A robot's leg hangs from this shaft and swings sideways on it by 30° each way; sixty are needed a year. Along the axis from the point above the thigh joint, an aluminium yoke with a 17 mm bore grips it up to 42 mm and has a 6 mm cross pin at 8 mm. Two 17 × 30 × 7 ball bearings sit at 45.5 to 52.5 mm and 113.5 to 120.5 mm, and a lever occupies 120.5 to 134 mm. The lever brings in up to 80 Nm, with a side pull of 2.9 kN at 141.5 mm. It must have no play in rotation, yet come off for service, while the yoke joint is permanent.

Torque and side pull meet where the lever begins, so I choose 42CrMo4 bar, bought quenched and tempered, and turn, mill and grind it. No heat treatment follows that could bend it.

The lever sits on a hexagon 13.97 mm across flats and is clamped there, which removes play but lets it come off. At its root the pull bends the shaft with 2.9 kN × 21.5 mm = 62 Nm, about 225 MPa over the threaded bore. With the torque added, this is about 350 MPa, well inside the steel's yield.

In the yoke, 58 mm of shaft is 0.05 mm oversize for a shrink fit, and the cross pin sets its angle. A 21 mm collar between yoke and bearing is the stop: an M6 screw in the far end draws lever, bearings and the spacer between them against it. An 8 mm bore, 54 mm deep, saves weight inside the yoke. The steel is blackened.

The part in FreeCAD (millimetres):

```python
"""Swing shaft. Shrunk into the yoke, where the cross pin clocks it. The screw in its end draws lever, inner rings and hip spacer against the collar."""

import FreeCAD as App
import Part
from FreeCAD import Vector
import math

FIT = 0.03  # play of a pilot or pin, taken off the shaft
SLIP = 0.02  # play of a bearing ring that is clamped or bonded
SHRINK = 0.05  # interference of the swing shaft, which goes chilled into a yoke at 150 degrees
PITCH = {3: 0.5, 4: 0.7, 5: 0.8, 6: 1}
BLOCK_X = (-42, 25)
YOKE_GRIP = 58
YOKE_PIN_X = -8
SWING_D, SWING_HEX, SWING_COLLAR, SWING_HOLLOW, BEARING_FLANGE = 17, 14, 21, (8, 54), 1.5
MOUNT_Z = (47, 119)
LEVER_Z = 120.5
LEVER_BOSS = 1.5
LEVER_T = 12
SWING_JOURNAL = SWING_D - SLIP
LEVER_TOP = LEVER_Z + LEVER_BOSS + LEVER_T
SWING_SHAFT_Z, COLLAR_Z, HEX_Z = (-BLOCK_X[0] - YOKE_GRIP, LEVER_TOP - 0.5), (-BLOCK_X[0], MOUNT_Z[0] - BEARING_FLANGE), LEVER_Z - 0.5
CHAMFER = 0.8

z0, z1 = SWING_SHAFT_Z
r_yoke, r_collar, r_journal = (SWING_D + SHRINK) / 2, SWING_COLLAR / 2, SWING_JOURNAL / 2
# the corners (r, z) of the turned outline
SWING_SHAFT = [(0, z0), (r_yoke - CHAMFER, z0), (r_yoke, z0 + CHAMFER), (r_yoke, COLLAR_Z[0]),
               (r_collar, COLLAR_Z[0]), (r_collar, COLLAR_Z[1]), (r_journal, COLLAR_Z[1]),
               (r_journal, z1 - CHAMFER), (r_journal - CHAMFER, z1), (0, z1)]


def polygon(points):
    return Part.Face(Part.makePolygon(points + points[:1]))


def tap(top, d, depth):
    """Blind threads, drilled three pitches deeper."""
    down = Vector(0, 0, -1)
    thread = Part.makeCylinder(d / 2, depth, top, down)
    core = Part.makeCylinder((d - PITCH[d]) / 2, depth + 3 * PITCH[d], top, down)
    return thread.fuse(core)


shaft = polygon([Vector(0, r, z) for r, z in SWING_SHAFT]).revolve(Vector(0, 0, 0), Vector(0, 0, 1), 360)

# hexagon for the lever, with a corner on +x
hex_r = (SWING_HEX - FIT) / 2 / math.cos(math.pi / 6)
corners = [Vector(hex_r * math.cos(i * math.pi / 3), hex_r * math.sin(i * math.pi / 3), HEX_Z) for i in range(6)]
hexagon = polygon(corners).extrude(Vector(0, 0, z1 - HEX_Z))
shaft = shaft.cut(Part.makeCylinder(SWING_D, z1 - HEX_Z, Vector(0, 0, HEX_Z)).cut(hexagon))

shaft = shaft.cut(Part.makeCylinder(SWING_HOLLOW[0] / 2, SWING_HOLLOW[1], Vector(0, 0, z0)))
shaft = shaft.cut(Part.makeCylinder(6 / 2, 2 * SWING_COLLAR, Vector(0, -SWING_COLLAR, -YOKE_PIN_X), Vector(0, 1, 0)))
shaft = shaft.cut(tap(Vector(0, 0, z1), 6, 16))

result = shaft.removeSplitter()
Part.show(result)
```
